The player presses the strings against this piece, which is glued flat on a guitar's neck and on along the body's top. Measure from the body joint, level with the glue face. The nut stands 349.9 mm ahead, where the neck is 42.9 mm wide; at the joint it is 55.2. The soundhole's edge is 94.5 mm behind. The scale is 630.94 mm, with 20 frets whose crowns are 1.1 mm high and whose tangs are 0.65 wide and 1.5 deep. The middle of the string set runs from 7.2 mm high at the nut to 12.5 mm at the saddle, 634.4 mm behind the nut, and should clear fret 12 by just under 2 mm before it is tightened. Eight position dots, 6 mm across and 1.5 thick, go in flush. Fingers and steel strings wear it daily. 3,000 a year.

Rosewood resists strings and fingers and grips fret tangs. The board is 5.8 mm thick at the nut and rises 0.2°, to 7.3 mm at its end. That puts the crown of fret 12 at 8.0 mm, with the string at 9.8: a gap of 1.8 mm.

It is 436.9 mm long, ending 7.5 mm before the soundhole. The face is routed to a 406.4 mm radius for easier chords, and its long edges are eased by 0.4 mm.

The fret slots are sawn 0.6 mm wide, so the 0.65 mm tangs grip. Their floors are flat while the face is curved, so they are cut 2.9 mm deep at the middle; at the edge of the last fret 1.9 mm is left, still deeper than the tang. The dot holes are 6.2 mm across, which leaves room for glue.

The model, in FreeCAD:

```python
"""Fingerboard."""

from math import radians, sqrt, tan

import FreeCAD as App
import Part
from FreeCAD import Vector

SCALE, FRETS, BODY_FRET = 630.94, 20, 14
NUT_Y = -SCALE * (1 - 2 ** (-BODY_FRET / 12))
NUT_W = 42.9
JOINT_W = 55.2
BOARD_END, BOARD_T, BOARD_R, BOARD_EASE = 87, 5.8, 406.4, 0.4  # thickness at the nut
NECK_SET = 0.2  # degrees by which the board's face rises from the nut, so that the frets aim 0.6 over the bridge
SLOT_W, SLOT_DEPTH = 0.6, 2.9
DOT_HOLE = 6.2
DOT_T = 1.5
DOTS = [(3, 0), (5, 0), (7, 0), (9, 0), (12, -13), (12, 13), (15, 0), (17, 0)]  # fret, x


def fret_y(n):
    return NUT_Y + SCALE * (1 - 2 ** (-n / 12))


def half_width(y):
    return (JOINT_W + (NUT_W - JOINT_W) * y / NUT_Y) / 2


def camber(x, radius=BOARD_R):
    """How far fingerboard, frets and saddle fall away at x."""
    return radius - sqrt(radius ** 2 - x * x)


def board_top(y):
    return BOARD_T + (y - NUT_Y) * tan(radians(NECK_SET))


def dot_place(fret, x):
    y = (fret_y(fret - 1) + fret_y(fret)) / 2
    return Vector(x, y, board_top(y) - camber(x) - DOT_T)


def both_sides(half):
    return half + [(-x, y) for x, y in half[::-1]]


face = Part.makeCylinder(BOARD_R, 2 * SCALE, Vector(0, -SCALE, -BOARD_R), Vector(0, 1, 0))
face.rotate(Vector(0, 0, 0), Vector(1, 0, 0), NECK_SET)
face.translate(Vector(0, NUT_Y, BOARD_T))

slots = [
    Part.makeBox(
        2 * JOINT_W, SLOT_W, 2 * SLOT_DEPTH,
        Vector(-JOINT_W, y - SLOT_W / 2, board_top(y) - SLOT_DEPTH),
    )
    for y in map(fret_y, range(1, FRETS + 1))
]

dot_holes = [Part.makeCylinder(DOT_HOLE / 2, BOARD_T, dot_place(*dot)) for dot in DOTS]

corners = [Vector(x, y, 0) for x, y in both_sides([(half_width(y), y) for y in (NUT_Y, BOARD_END)])]
outline = Part.makePolygon(corners + corners[:1])
board = Part.Face(outline).extrude(Vector(0, 0, 2 * BOARD_T)).common(face)

# ease the two long upper edges
long_edges = [e for e in board.Edges if e.Length > 2 * JOINT_W and e.CenterOfMass.z > BOARD_T / 2]
board = board.makeChamfer(BOARD_EASE, long_edges)

result = board.cut(slots).cut(dot_holes)
Part.show(result)
```
